A lampshade hangs from this part, which sits between the shade's neck and its aiming joint. It is needed 3,000 times a year.

The neck is a 1 mm aluminium cone, about 34 mm in outside radius here. Take a point on its surface as datum, x toward the shade's mouth. Inside the neck lies a steel strap with M3 threads at x = -13 and -3. The neck has a 12 mm cord hole at x = 10. A flat cord, 5.2 x 3.2 mm, enters there and must not pull on its terminals.

Two loose cheeks carry the load. Each turns on a 4 mm pin parallel to x, 11.2 mm to either side and 4 mm off the neck. The pins are grooved over their middle third and must be held there, in notches 10.5 mm wide. The head weighs about 4 N, and gets pushed about by hand.

The part must hold two pins beside a flat foot, so I make it from one piece of 2 mm S355 with a tab on each side curled into a knuckle. The curls need a press tool, and the same tool can blank the holes.

The foot is 36 x 13 mm. That is narrow enough to sit on the round neck with only about 0.6 mm of gap at its edges. Two 3.4 mm holes take the M3 screws, which pull foot, neck and inner strap together, so the soft aluminium is clamped between steel.

Each knuckle is 10 mm wide to fit its notch. It curls 290 degrees round the pin with a 2 mm inside radius, so the pin's grooves bite and it can't turn or creep out; the cheeks do the turning.

At x = 10 a 10 mm hole with flats 9 mm apart takes a bought cord grip, and the flats keep it from twisting. Zinc plated.

The part in CadQuery (millimetres):

```python
"""Bracket. z = 0 lies on the neck; a knuckle on each side grips the grooved middle of a cheek's pin."""

from math import cos, radians, sin, sqrt
import cadquery as cq

PLATE = 2
M3_CLEAR = 3.4
BUSH_HOLE = 10
BUSH_FLATS = 9
BALL_D = 22
SOCKET_TOP = 11
SOCKET_H = 3
KNUCKLE_PIN = 4
KNUCKLE_PLAY = 0.1
KNUCKLE_W = 10
KNUCKLE_CURL = 290
BRACKET_L, BRACKET_W, BRACKET_SCREWS, BRACKET_CORD = 36, 13, (-13, -3), 10  # places along x of the screw holes and of the cord grip's hole
CHEEK_Y = BALL_D / sqrt(2) - SOCKET_TOP / 2 - SOCKET_H  # inner face of a cheek: the aiming joint's ball bears on the 45 degree walls of a socket in each cheek
KNUCKLE_Y = CHEEK_Y + PLATE + KNUCKLE_PIN / 2 + KNUCKLE_PLAY


def flatted(d, flats, h, at=(0, 0)):
    """A cylinder with two flats, which face y."""
    flat = cq.Workplane("XY").center(*at).rect(2 * d, flats).extrude(h)
    return cq.Workplane("XY").center(*at).circle(d / 2).extrude(h).intersect(flat)


def knuckle():
    """A strip of the sheet, curled up around the pin."""
    inner = KNUCKLE_PIN / 2
    outer = inner + PLATE

    def polar(r, angle):
        return KNUCKLE_Y + r * cos(radians(angle)), outer + r * sin(radians(angle))

    middle, end = KNUCKLE_CURL / 2 - 90, KNUCKLE_CURL - 90
    return (
        cq.Workplane("YZ")
        .moveTo(KNUCKLE_Y, 0)
        .threePointArc(polar(outer, middle), polar(outer, end))
        .lineTo(*polar(inner, end))
        .threePointArc(polar(inner, middle), (KNUCKLE_Y, PLATE))
        .close()
        .extrude(KNUCKLE_W / 2, both=True)
    )


bracket = (
    cq.Workplane("XY")
    .rect(BRACKET_L, BRACKET_W)
    .extrude(PLATE)
    .edges("|Z")
    .fillet(2)
    .union(cq.Workplane("XY").rect(KNUCKLE_W, 2 * KNUCKLE_Y).extrude(PLATE))
    .cut(cq.Workplane("XY").pushPoints([(x, 0) for x in BRACKET_SCREWS]).circle(M3_CLEAR / 2).extrude(PLATE))
    .cut(flatted(BUSH_HOLE, BUSH_FLATS, PLATE, (BRACKET_CORD, 0)))
    .union(knuckle())
    .union(knuckle().mirror("XZ"))
)

result = bracket
```
